Each front corner of a driverless truck has a white marker light that must be seen from ahead and from the side. This part covers its LED strip and spreads the light evenly.

- The truck's 5 mm steel skirt turns the corner through 90° with an outer radius of 100 mm.
- The light's window in it is 40 mm high. It follows the whole bend and runs 28 mm straight on at each end; its corners have a 17 mm radius.
- The LED strip lies in the window. Its outer face has a radius of 97 mm about the same centre, and the cover may be glued to it.
- A bumper below stands out 28 mm and takes the knocks.
- Indoor use, wiped with mild cleaner. 600 a year, with no budget for a mould.

Without a mould, the cover has to come from sheet. Opal acrylic scatters the light of the single LEDs, cuts cleanly by laser and bends when warm. The blank is bent hot over a simple form.

I use 4 mm sheet. Its inside radius of 97 mm lies flat on the LED strip for gluing, and its outside radius of 101 mm stands 1 mm proud of the skirt. A cloth then wipes over it without meeting a sunken face, and the bumper still stands far ahead of it.

The cover is 39 mm high and runs 27 mm straight past the bend at each end. That leaves 0.5 mm above and below and 1 mm at the ends, for the spread of a hot bend. The corners have a radius of 16.5 mm to follow the window's 17 mm.

CAD program (FreeCAD, mm):

```python
"""Light lens."""

import math

import FreeCAD as App
import Part
from FreeCAD import Vector

CORNER_R = 100
SKIRT_T = 5
LIGHT_H = 40
LIGHT_LEG = 28
STRIP_T = 2
LENS_T = 4


def corner_band(outside, thickness, leg):
    """A strip round a corner of the skirt, about the corner's centre."""
    inside = outside - thickness
    outer_mid = outside * math.sqrt(0.5)
    inner_mid = inside * math.sqrt(0.5)
    edges = [
        Part.LineSegment(Vector(outside, -leg, 0), Vector(outside, 0, 0)),
        Part.Arc(Vector(outside, 0, 0), Vector(outer_mid, outer_mid, 0), Vector(0, outside, 0)),
        Part.LineSegment(Vector(0, outside, 0), Vector(-leg, outside, 0)),
        Part.LineSegment(Vector(-leg, outside, 0), Vector(-leg, inside, 0)),
        Part.LineSegment(Vector(-leg, inside, 0), Vector(0, inside, 0)),
        Part.Arc(Vector(0, inside, 0), Vector(inner_mid, inner_mid, 0), Vector(inside, 0, 0)),
        Part.LineSegment(Vector(inside, 0, 0), Vector(inside, -leg, 0)),
        Part.LineSegment(Vector(inside, -leg, 0), Vector(outside, -leg, 0)),
    ]
    return Part.Face(Part.Wire([e.toShape() for e in edges]))


outside = CORNER_R - SKIRT_T + STRIP_T + LENS_T
thickness = LENS_T
leg = LIGHT_LEG - 1
height = LIGHT_H - 1

band = corner_band(outside, thickness, leg)
band.translate(Vector(0, 0, -height / 2))
part = band.extrude(Vector(0, 0, height))

ends = [
    e for e in part.Edges
    if e.BoundBox.ZLength < 0.1 and min(e.CenterOfMass.x, e.CenterOfMass.y) < 0.1 - leg
]
part = part.makeFillet(height / 2 - 3, ends)

result = part
Part.show(result)
```
